A 5 t battery platform has a cross wall at both ends of each wheel bay. All four positions should take the same part: 24 a year, indoors. Datum: centre line x 0, floor z 0, with x to the right as seen from the platform's nearer end; mm.

- Side rails occupy x ±920 to 1010, z 395 to 455; foot rails x ±970 to 1010, z 60 to 100. Nothing may stand above 455 or below 60.
- Lengthwise tubes end against it within x ±280 to 380, z 155 to 455.
- A 60 pivot pin passes at x 0, z 260 and loads it with 29 kN. Its keeper needs M10 at x ±62.
- Wheel ledges join at x ±510 to 890, z 367 to 386, each pushing up with 20 kN.
- Cables cross at x ±115 to 230 and ±465 to 840, z 155 to 295.
- M6 threads: x ±85, z 125; x -930 and -956, z 145; x ±425, z 183, 207, 238 and 262.

The wall gathers wheel loads and hands them to tubes and rails, so I want one flat plate: S355, 12 mm, laser-cut and welded in. It is 1,940 wide and 395 high, with 50 x 60 notches in the top corners for the side rails.

Four windows, 170 high, let the cables through: two 130 wide and two 400 wide. Between them 220 mm of plate remains, and the tubes land there. Corners of R40 spare the cables' edge guards a sharp bend.

Above the wide window a band of 145 remains. If it alone took the ledge's 20 kN, as a bracket from the window's inner end, with the ledge's middle 240 out, it would see 20,000 x 240 / 42,050 = 114 MPa. The pin presses on its 60.3 hole with 29,000 / (60 x 12) = 40 MPa.

Every plate gets every hole. Some stay unused, but there is one drawing and no wrong one to pick. The small holes are drilled after welding. The pin's hole is laser-cut to 56 and, in the two front walls, bored to 60.3 in one line after welding: the pin has only 0.3 of play, and welding can shift the walls by more. The rear walls carry no pin, so theirs may stay at 56.

CAD program (FreeCAD, mm):

```python
"""Bulkhead, drawn lying flat: x is the brief's x, y the height above the floor (the brief's z), z the thickness."""

import FreeCAD as App
import Part
from FreeCAD import Vector


def grid(xs, ys):
    return [(x, y) for x in xs for y in ys]


HALF_W = 1010
CORNER = 90
DECK_Z, DECK_T, FOOT_Z = 460, 5, 60
FRAME_Z = DECK_Z - DECK_T
END_HALF = HALF_W - CORNER
RAIL = (CORNER, 60, 5)  # width, height, wall
FOOT_RAIL = (40, 40, 5)
RAIL_Z = FRAME_Z - RAIL[1]
BULKHEAD_T = 12
BULKHEAD_HALF = HALF_W - FOOT_RAIL[0]
BULKHEAD_WINDOWS, WINDOW_Z, WINDOW_H, WINDOW_R = ((175, 130), (660, 400)), 225, 170, 40  # middle and width
PIVOT_Z = 260
PIVOT_D = 60
KEEPER_FRAME = grid((-62, 62), [0])
SCANNER_SCREWS = grid((-930, -956), [145])
GUIDE_Z = 125
GUIDE_SCREWS = grid((-85, 85), [0])
ENTRY_Z = {-1: 195, 1: 250}
SOCKET_X = 425
SOCKET_SCREWS = grid([0], (-12, 12))


def shifted(points, x, y):
    return [(u + x, v + y) for u, v in points]


def rod(d, z0, z1, at):
    return [Part.makeCylinder(d / 2, z1 - z0, Vector(x, y, z0)) for x, y in at]


def pad(length, width, r, at=(0, 0)):
    """A rectangle with corner radius r, as a face."""
    x, y = at
    u, v = length / 2 - r, width / 2 - r
    corners = [(x + u, y + v, 0), (x - u, y + v, 90), (x - u, y - v, 180), (x + u, y - v, 270)]
    arcs = [Part.makeCircle(r, Vector(cx, cy, 0), Vector(0, 0, 1), a, a + 90) for cx, cy, a in corners]
    edges = []
    for arc, following in zip(arcs, arcs[1:] + arcs[:1]):
        start = arc.valueAt(arc.LastParameter)
        end = following.valueAt(following.FirstParameter)
        edges += [arc, Part.makeLine(start, end)]
    return Part.Face(Part.Wire(edges))


def shape(points):
    """A polygon, as a face."""
    return Part.Face(Part.makePolygon([Vector(x, y, 0) for x, y in points + points[:1]]))


half = [(BULKHEAD_HALF, FOOT_Z), (BULKHEAD_HALF, RAIL_Z), (END_HALF, RAIL_Z), (END_HALF, FRAME_Z)]
part = shape(half + [(-x, z) for x, z in half[::-1]]).extrude(Vector(0, 0, BULKHEAD_T))

cuts = []
for x, width in BULKHEAD_WINDOWS:
    for side in (-1, 1):
        window = pad(width, WINDOW_H, WINDOW_R, (side * x, WINDOW_Z))
        cuts.append(window.extrude(Vector(0, 0, BULKHEAD_T)))
cuts += rod(PIVOT_D + 0.3, 0, BULKHEAD_T, [(0, PIVOT_Z)])
cuts += rod(10, 0, BULKHEAD_T, shifted(KEEPER_FRAME, 0, PIVOT_Z))
cuts += rod(6, 0, BULKHEAD_T, shifted(GUIDE_SCREWS, 0, GUIDE_Z) + SCANNER_SCREWS)
cuts += rod(6, 0, BULKHEAD_T, [p for at in grid((-SOCKET_X, SOCKET_X), ENTRY_Z.values()) for p in shifted(SOCKET_SCREWS, *at)])

result = part.cut(cuts)
Part.show(result)
```
